- Hooks the top of a removable panel behind the edge of a robot's outer shell; two screws hold the panel's foot.
- Datum: middle of the panel's top edge. The panel is 3 mm ABS, painted outside, its inner face bent to a 593 mm radius across its width. The top edge is straight for about 135 mm either side.
- The shell's edge runs 1.2 mm above the panel's. It is 3 mm thick, with its inner face flush with the panel's.
- A sensor holder sits behind the shell, 90 mm to either side of the datum and from 6 mm below it upward.
- The panel tilts and slides up into place by hand. Somebody may pull its top outward with 50 N.
- Indoors; 400 a year.

Nothing may show on the painted face, so the tab is bonded behind the panel. It is the same 3 mm ABS, which can be solvent-welded, laser-cut and bent hot to follow the panel's curve with 0.2 mm for the joint.

The outline is a wide U. A band 250 mm long and 17.5 mm high gives the bond its area. At each end a tongue 30 mm wide rises 13.5 mm above the panel's edge, so 12.3 mm of it lies behind the shell. Both tongues stay within the straight part of the edge.

The notch between them is 190 mm wide and ends 12 mm below the panel's edge. That clears the sensor holder by 5 mm at each side and 6 mm below.

A 50 N pull near one end can fall wholly on one tongue. At the very tip that is 50 × 13.5 / 45 = 15 MPa at the panel's edge, which ABS, with a yield point of about 40 MPa, bears easily.

The model, in build123d:

```python
"""Panel tab, drawn in its place on the robot: z points up and the painted face looks toward -y.
The middle of the panel's top edge, on the painted face, lies at x = 0, y = -265.1, z = 397."""

from bisect import bisect
from functools import cache
from build123d import *

FOOT_Z, SEAM_Z, WAIST_Z, RIM_Z = 118, 432, 835, 1167
WALL = 3
BOND = 0.2  # glue line
FACE_X, FACE_Y = 171, 215  # half width and half depth of the body's flat upper face
BODY = [  # height, half width, half depth, half width of the face, crown of the face
    (FOOT_Z, 293, 290, 190, 31),
    (SEAM_Z, 271, 262, 176, 26.6),
    (490, 267, 250, 174, 21),
    (585, 252, FACE_Y, FACE_X, 0),
    (690, 232, FACE_Y, FACE_X, 0),
    (780, 218.5, FACE_Y, FACE_X, 0),
    (WAIST_Z, 215, FACE_Y, FACE_X, 0),
    (890, 218.5, FACE_Y, FACE_X, 0),
    (970, 228, FACE_Y, FACE_X, 0),
    (RIM_Z, 241.8, FACE_Y, FACE_X, 0),
]
PANEL_TOP_Z = 397
PANEL_BEND = 596
LIDAR_Z = 219
FRONT = (0, -1, 0)
BACK = (0, 1, 0)


def body_row(z):
    """The body's sizes at height z: straight at the foot and the rim, and never overshooting between."""
    rates = [[(v - u) / (b[0] - a[0]) for u, v in zip(a[1:], b[1:])] for a, b in zip(BODY, BODY[1:])]
    between = [[2 * p * q / (p + q) if p * q > 0 else 0 for p, q in zip(a, b)] for a, b in zip(rates[1:-2], rates[2:-1])]
    slopes = [rates[0], rates[0], *between, rates[-1], rates[-1]]
    k = min(max(bisect([row[0] for row in BODY], z) - 1, 0), len(BODY) - 2)
    h = BODY[k + 1][0] - BODY[k][0]
    t = (z - BODY[k][0]) / h
    return [(1 + 2 * t) * (1 - t) ** 2 * a + t * (1 - t) ** 2 * h * p + t * t * (3 - 2 * t) * b + t * t * (t - 1) * h * q
            for a, b, p, q in zip(BODY[k][1:], BODY[k + 1][1:], slopes[k], slopes[k + 1])]


def face_y(x, z):
    _, b, face, crown = body_row(z)
    return crown * (x / face) ** 2 - b


def on_face(x, z):
    """A place on the front of the skin, with z along its normal."""
    across, up = Vector(2, face_y(x + 1, z) - face_y(x - 1, z), 0), Vector(0, face_y(x, z + 1) - face_y(x, z - 1), 2)
    return Plane((x, face_y(x, z), z), x_dir=across, z_dir=across.cross(up)).location


THROUGH = dict(amount=400, dir=FRONT)
PANEL_AT = on_face(0, LIDAR_Z)


def curved_sheet(outline, inset, t):
    """A sheet bent to the radius of the lower shell's face."""
    with BuildLine(Plane(PANEL_AT * Rot(90, 0, 0)).offset(-200)) as crown:
        CenterArc((0, -PANEL_BEND), PANEL_BEND - inset, 65, 50)
    face = (Face.extrude(crown.edge(), -400 * Plane(PANEL_AT).y_dir) & extrude(outline, **THROUGH, mode=Mode.PRIVATE)).face()
    with BuildPart() as sheet:
        thicken(face, t, normal_override=BACK)
    return sheet.part


@cache
def make_panel_tab():  # two tongues hook behind the shell
    with BuildSketch(Plane.XZ) as outline:
        with Locations((0, PANEL_TOP_Z - 8)):
            RectangleRounded(250, 43, 3)
        with Locations((0, PANEL_TOP_Z + 10)):
            RectangleRounded(190, 44, 3, mode=Mode.SUBTRACT)
    with BuildPart() as tab:
        add(curved_sheet(outline.sketch, WALL + BOND, WALL))
    return tab.part


result = make_panel_tab()
```
